The landing gear of a 20.7 kg unmanned helicopter has four legs, two on each side. This one serves both right-hand places.

- Datum: the craft's centreline at ground level, below the middle of the leg's root.
- At the top it bolts up against a flat face at 160 mm height, which ends 30 mm from the centreline. M4 threads are 9 and 23 mm out.
- At the bottom it holds a skid tube, 14 mm across, with its axis 168 mm out and 7 mm up. The M4 bolt runs sideways, 28 mm forward of the root's middle.
- A landing at 1 m/s gives each leg 3.4 J to absorb when shared evenly, and the rear ones somewhat more, with no permanent bend.
- Grass, gravel and damp. We need 80 a year.

A leg that must absorb 3.4 J can be its own spring, which saves a damper and a hinge. I cut it by laser from 6 mm 7075-T6, whose 503 MPa yield stores far more than 6061 would.

The worst section is at the edge of the root's seat, 138 mm from the skid's axis. With 27 mm width its modulus is 162 mm³, so it yields at 503 × 162 / 138 = 590 N. It has then sunk about 15 mm and stored 4.4 J, which leaves 1 J for an uneven share.

Three bends of 52, 26 and 12° turn the flat root into an upright foot against the tube. Their inside radius is 36 mm, six times the thickness, because this alloy cracks in tight bends; a trial bend must show that this is wide enough. The lever shortens toward the skid, so below the flat the leg narrows, to 14 mm at the tube. It sweeps 28 mm forward to meet the skid's bolt. The shin has no holes: nothing is fixed to it, a laser can't cut 2.2 mm holes cleanly through 6 mm, and one in the last bend could start a crack.

CAD program (build123d, mm):

```python
"""Right leg. A leaf spring: the four store 18 J before they yield, a touchdown at 1.2 m/s with full load if they share it evenly; the rear ones take more, and yield sooner."""

import math
from itertools import accumulate
from build123d import *

Y = Vector(0, 1, 0)
Z = Vector(0, 0, 1)
SIDES = (-1, 1)
CLEAR = {2: 2.2, 3: 3.4, 4: 4.5, 5: 5.5}
SKID_Y = 168
SKID_D = 14
LEG_T = 6
LEG_ROOT_W = 27
LEG_W = 23
LEG_FOOT_W = 14
LEG_SWEEP = 28
LEG_R = 36
LEG_TOP = 160
LEG_BENDS, LEG_ROOT, LEG_FLATS = (52, 26, 12), 2, (92, 22)
LEG_SCREW_Y = (9, 23)


def polar(radius, degrees):
    return radius * math.cos(math.radians(degrees)), radius * math.sin(math.radians(degrees))


def outline(corners, plane=Plane.XY, radius=0):
    """A face through corners (u, v) or (u, v, radius)."""
    points, runs = [Vector(*c[:2]) for c in corners], []
    for k, corner in enumerate(corners):
        p, r = points[k], corner[2] if len(corner) > 2 else radius
        a, b = (points[k - 1] - p).normalized(), (points[(k + 1) % len(points)] - p).normalized()
        half = math.radians(a.get_angle(b)) / 2
        runs.append([p + a * (r / math.tan(half)), p + (a + b).normalized() * (r / math.sin(half) - r), p + b * (r / math.tan(half))] if r else [p])
    edges = []
    for run, following in zip(runs, runs[1:] + runs[:1]):
        if len(run) == 3:
            edges.append(Edge.make_three_point_arc(*run))
        if (following[0] - run[-1]).length > 1e-6:
            edges.append(Edge.make_line(run[-1], following[0]))
    face = Face(Wire(edges))
    return plane * (face if face.normal_at().Z > 0 else -face)


def pin(d, length, points, along=Z, mode=Mode.ADD):
    """Round bosses from each point on."""
    add([Solid.make_cylinder(d / 2, length, Plane(Vector(*p), z_dir=along)) for p in points], mode=mode)


def drill(d, depth, points, along=Z):
    pin(d, depth, points, along, Mode.SUBTRACT)


def leg_line():
    """The leg's middle line in (y, z): its straights' lengths, and its points with the middle of each bend."""
    radius, slopes = LEG_R + LEG_T / 2, [0, *accumulate(LEG_BENDS)]
    reach = SKID_Y - SKID_D / 2 - LEG_T / 2 - LEG_ROOT - radius - sum(polar(flat, slope)[0] for flat, slope in zip(LEG_FLATS, slopes))
    flats = [*LEG_FLATS, reach / polar(1, slopes[2])[0]]
    flats.append(LEG_TOP - LEG_T / 2 - radius - sum(polar(flat, slope)[1] for flat, slope in zip(flats, slopes)) - 1)
    points = [(Vector(LEG_ROOT, LEG_TOP - LEG_T / 2), 0)]
    for flat, slope, bend in zip(flats, slopes, (*LEG_BENDS, 0)):
        points.append((points[-1][0] + Vector(polar(flat, -slope)), slope))
        centre = points[-1][0] - Vector(polar(radius, 90 - slope))
        points += [(centre + Vector(polar(radius, 90 - a)), a) for a in (slope + bend / 2, slope + bend) if bend]
    return flats, points


def leg_edges(z):
    """Front and rear edge of a leg at a height: it narrows from its root, and sweeps forward under the knee."""
    knee = leg_line()[1][6][0].Y - 2
    under, over = max(0, (knee - z) / (knee - SKID_D / 2)), min(1, max(0, (z - knee) / (LEG_TOP - LEG_T - 1 - knee)))
    return [-LEG_SWEEP * under + side * (LEG_W + (LEG_FOOT_W - LEG_W) * under + (LEG_ROOT_W - LEG_W) * over) / 2 for side in SIDES]


points = leg_line()[1]
heights = (LEG_TOP + 1, LEG_TOP - LEG_T - 1, points[6][0].Y - 2, 0)
with BuildPart() as leg:
    with BuildSketch(Plane.YZ):
        with BuildLine():
            faces = [[p + Vector(polar(side * LEG_T / 2, 90 - a)) for p, a in points] for side in SIDES]
            for line in faces:
                for k in range(0, len(line), 3):
                    Line(*line[k:k + 2])
                    if k + 3 < len(line):
                        ThreePointArc(*line[k + 1:k + 4])
            for end in (0, -1):
                Line(faces[0][end], faces[1][end])
        make_face()
    extrude(amount=50, both=True)
    side_view = [(leg_edges(z)[0], z) for z in heights] + [(leg_edges(z)[1], z) for z in heights[::-1]]
    extrude(outline(side_view, Plane.XZ), -200, mode=Mode.INTERSECT)
    drill(CLEAR[4], LEG_T, [(0, y, LEG_TOP - LEG_T) for y in LEG_SCREW_Y])
    drill(CLEAR[4], LEG_T, [(-LEG_SWEEP, SKID_Y - SKID_D / 2, SKID_D / 2)], -Y)

result = leg.part
```
